Four fingers squeeze this lever to drive a mortar gun, with 200 N as far as 130 mm below its pivot. It turns 39° on a frame boss 14 mm across and 12.4 mm wide, and carries two shouldered pins, 5.8 mm thick with 4.8 mm tails: one through the boss, the other 15 mm from it and, at rest, 12° behind the vertical, where a 12 mm wide plate loads it with up to 2,500 N. At rest it must stop under a frame rib 11.4 mm wide, whose underside passes 11 mm below the pivot and rises forward at 24°; at the end it meets the handle's 4.6 mm thick front edge, 3.5 mm behind a line from the pivot that leans 19° back. Wet cement gets on it, and 50,000 are made a year.

The curved grip, the fork and both stops fit one die casting in A380, powder coated. A single slide from behind forms the gap of the fork and the hollow of the grip.

- The gap is 13.6 mm, 0.6 mm clear of the boss on each side. The fork is 23 mm over, so its cheeks are 4.7 mm thick. The drive pin's tail bears on its cheek with 1,250 / (4.8 x 4.7) = 55 MPa.
- Below the fork the grip steps down to 20 mm and stays hollow, which keeps the walls even and the mass low.
- The floor of the fork lies under the frame's rib and sets the rest position.
- A rib across the hollow, 92 mm below the pivot, meets the handle and ends the stroke.
- A horn above the fingers and a hooked tip below keep the hand in place.

The holes, 6 mm in one cheek and 5 mm in the other, are drilled in line.

The part in FreeCAD (millimetres):

```python
"""Trigger, drawn upright about its pivot, with x to the rear. At rest it is turned by 20 degrees, tip forward."""

import FreeCAD as App
import Part
from FreeCAD import Vector
from math import atan2, cos, degrees, radians, sin, tan

CHIN_ANGLE = 24
CHIN_DROP = 11
HANDLE_RAKE = 19
HANDLE_OFFSET = 3.5
ROOT_R = 0.8
SWING, PIN_ARM, PIN_LEAD = 39, 15, 8  # 132 mm to the tip: a ratio of 8.4 over the stroke
TRIGGER_LEAN = SWING - HANDLE_RAKE
FORK_W, GRIP_W, GAP_W, GAP_DRAFT, HORN_FLAT = 23, 20, 13.6, 2, -31.2
TRIGGER = [(-12, 16, 6, 0.5), (-3.5, 20.8, 12, 0.5), (5.5, 19.5, 6, 0.5), (9, 2, 25, 0.8), (1, -18, 40, 0.8),
           (-3, -46, 80, 0.8), (-0.5, -65, 60, 0.8), (6.5, -91, 60, 0.8), (5, -116, 20, 1), (-7, -133.5, 1.5, 1.4),
           (-12, -128.5, 1.5, 1.4), (-1.5, -116, 12, 2.5), (-15, -77.5, 120, 4), (-19, -40, 7, 4),
           (-33.5, -33.5, 3, 4), (-14, -11, 30, 1.2), (-10, 4, 15, 0.8)]
CROWN = [(0, 0), (0.3, 0.1), (0.6, 0.33), (0.8, 0.62), (1, 1.25)]  # share of the half width, share of the rounding
CHANNEL = [(-24.5, -30.5), (-14.5, -37), (-11, -77), (1.8, -112), (2.8, -122)]  # its floor
BUTT_AT, BUTT_T = -92, 2.5  # a rib in the channel meets the handle and ends the stroke
STEP_AT, STEP_ANGLE = -16, 11  # where the fork steps down to the grip
RIVET_HOLE = 6
TAIL_HOLE = 5


def spot(origin, angle, u, v):
    """The point u along and v across a line that is turned by angle about origin."""
    a = radians(angle)
    return origin[0] + u * cos(a) - v * sin(a), origin[1] + u * sin(a) + v * cos(a)


def slope(angle):
    return tan(radians(angle))


PIN = spot((0, 0), PIN_LEAD, 0, PIN_ARM)


def prism(points, way):
    """A solid with the polygon through points as its base, extruded along way."""
    return Part.Face(Part.makePolygon(points + points[:1])).extrude(way)


def rounded(corners):
    """A closed wire through corners (x, y, radius)."""
    arcs = []
    for before, (x, y, radius), after in zip(corners[-1:] + corners, corners, corners[1:] + corners):
        corner = Vector(x, y, 0)
        way_in = (corner - Vector(before[0], before[1], 0)).normalize()
        way_out = (Vector(after[0], after[1], 0) - corner).normalize()
        half = way_in.getAngle(way_out) / 2
        reach = radius * tan(half)
        middle = corner + (way_out - way_in).normalize() * (radius / cos(half) - radius)
        arcs.append((corner - way_in * reach, middle, corner + way_out * reach))
    edges = []
    last = arcs[-1][2]
    for start, middle, end in arcs:
        edges.append(Part.LineSegment(last, start).toShape())
        edges.append(Part.Arc(start, middle, end).toShape())
        last = end
    return Part.Wire(edges)


def trigger_side(share):
    """The trigger's outline, with each corner drawn in by a share of its rounding."""
    corners = []
    for before, (x, y, radius, back), after in zip(TRIGGER[-1:] + TRIGGER, TRIGGER, TRIGGER[1:] + TRIGGER):
        here = Vector(x, y, 0)
        way_in = (here - Vector(before[0], before[1], 0)).normalize()
        way_out = (Vector(after[0], after[1], 0) - here).normalize()
        way = way_in + way_out
        corners.append((*spot((x, y), degrees(atan2(way.y, way.x)), 0, -back * share), radius))
    return rounded(corners)


def trigger_channel():
    """The gap of the fork and the hollow of the grip, open to the rear."""
    rest = lambda u: spot((0, 0), TRIGGER_LEAN - CHIN_ANGLE, u, -CHIN_DROP)
    butt = [(HANDLE_OFFSET, BUTT_T / 2), (-20, BUTT_T)]
    rib_points = [(x, BUTT_AT + t) for x, t in butt] + [(x, BUTT_AT - t) for x, t in reversed(butt)]
    rib = prism([Vector(x, y, -GAP_W - 1) for x, y in rib_points], Vector(0, 0, 2 * (GAP_W + 1)))
    side = [(x, GAP_W / 2 + x * slope(GAP_DRAFT)) for x in (-30, 40)]
    draft_points = side + [(x, -z) for x, z in reversed(side)]
    draft = prism([Vector(x, -130, z) for x, z in draft_points], Vector(0, 260, 0))
    points = [(40, 30), (-30, 30), rest(-30), rest(-9), *CHANNEL, (40, -125)]
    channel = prism([Vector(x, y, -GAP_W) for x, y in points], Vector(0, 0, 2 * GAP_W))
    channel = channel.cut(rib).common(draft).Solids[0]
    walls = [face for face in channel.Faces if abs(face.CenterOfMass.z) > GAP_W / 4]
    return channel.makeFillet(ROOT_R, [edge for wall in walls for edge in wall.Edges])


def make_trigger_casting():
    sections = [trigger_side(share).translated(Vector(0, 0, u * FORK_W / 2)) for u, share in CROWN]
    half = Part.makeLoft(sections, True, False, False, 8)
    step_points = [(STEP_AT, FORK_W / 2 + 0.5), (STEP_AT - 1.5, GRIP_W / 2), (-140, GRIP_W / 2), (-140, FORK_W / 2 + 0.5)]
    step = prism([Vector(-50, y, z) for y, z in step_points], Vector(100, 0, 0))
    step = step.rotated(Vector(0, 0, 0), Vector(0, 0, 1), -STEP_ANGLE)
    half = half.cut(step)
    gate = Part.makeBox(20, 400, 2 * FORK_W, Vector(HORN_FLAT - 20, -200, -FORK_W))
    casting = half.fuse(half.mirror(Vector(0, 0, 0), Vector(0, 0, 1)))
    casting = casting.cut(gate)  # a flat for the gate
    return casting.cut(trigger_channel())


trigger = make_trigger_casting()
for x, y in [(0, 0), PIN]:
    trigger = trigger.cut(Part.makeCylinder(RIVET_HOLE / 2, FORK_W, Vector(x, y, 0)))
    trigger = trigger.cut(Part.makeCylinder(TAIL_HOLE / 2, 2 * FORK_W, Vector(x, y, -FORK_W)))

result = trigger
Part.show(result)
```
